Bolts that clamp a hollow beam would squash it. This part stands inside the beam around each bolt and takes the clamping force.

- The beam is 60 high outside with walls of 2.5.
- An M8 bolt runs down through it. The hole in the upper wall is 9 across, the one in the lower wall 14.5.
- A washer, or a flat plate with a 10.5 hole, lies against the beam's underside.
- The part goes in from below, after the beam has been painted.
- Clamping force: up to 15 kN, steady.
- Dry indoor use.
- Quantity: 720 a year.

The force has to pass from the inside of the upper wall to the plate under the beam, so the length follows: 60 − 2.5 = 57.5 mm. The lower end is then flush with the beam's underside, and the lower wall carries none of the bolt's clamp.

Precision steel tube, 14 × 2.5 in S235, needs only a saw cut and deburring. The 14 mm outside slips through the 14.5 mm hole but can't pass the 9 mm hole above. The 9 mm bore clears the bolt.

The ring's area is 90 mm², so 15 kN presses it with 166 MPa. Over the plate's 10.5 mm hole 67 mm² bear, with 223 MPa. Both are below the yield of 235. A thinner wall of 1.5 mm would have 59 mm² and 255 MPa, and would yield. The sleeves are blackened, which adds almost nothing to the fit.

CAD program (FreeCAD, mm):

```python
"""Outrigger sleeve."""

import FreeCAD as App
import Part
from FreeCAD import Vector

TUBE_H = 60
TUBE_WALL = 2.5
SLEEVE_D = 14
SLEEVE_WALL = 2.5
SLEEVE_L = TUBE_H - TUBE_WALL

bore = SLEEVE_D - 2 * SLEEVE_WALL
outside = SLEEVE_D
height = SLEEVE_L

result = Part.makeCylinder(outside / 2, height).cut(Part.makeCylinder(bore / 2, height))
Part.show(result)
```
